- Purpose: keep a soft foam foot from creeping along a drone's landing skid. One sits at each end of each foot.
- Skid: round aluminium tube, 12 mm outside, painted.
- Foot: foam sleeve on the tube, 30 mm outside and 80 mm long, with square ends. It must touch the ground before the ring does.
- Load: a 20 kg drone on four feet, dragged along its skids with a friction of 1, pushes about 50 N along the tube.
- Setting: grass, gravel, wet ground.
- Number: 200 a year.

A plain ring does this: wide enough to back up the foam, smaller than the foam so that the foam touches the ground first. I make it 27 mm outside, which leaves 1.5 mm of foam proud all round, and 3 mm thick. Under its 50 N share of the drone, soft foam can flatten by more than that, and the ring then rubs on the ground too. That scuffs its paint, but foam and ring together still drag with no more than 50 N.

The bore is 12.4 mm. That slides over the painted tube and leaves 0.2 mm all round for adhesive. The bond has π × 12 × 3 = 113 mm², so 50 N shears it at 0.44 MPa, which epoxy carries easily. The tube's paint is the weaker layer: sound paint grips aluminium with well over 1 MPa, so it may stay, but it is sanded matt under the ring before bonding. No screw has to pierce the thin tube.

The ring is sintered in PA12 and painted. Rings this small fill gaps between larger pieces in the powder, and 200 a year would not pay for a mould.

CAD program (FreeCAD, mm):

```python
"""Foot ring."""

import FreeCAD as App
import Part
from FreeCAD import Vector

BOND = 0.2  # bond line round a printed seat
SKID_D = 12
FOOT_RING_D = 27
FOOT_RING_T = 3

collar = Part.makeCylinder(FOOT_RING_D / 2, FOOT_RING_T)
collar = collar.cut(Part.makeCylinder(SKID_D / 2 + BOND, FOOT_RING_T + 2, Vector(0, 0, -1)))

result = collar
Part.show(result)
```
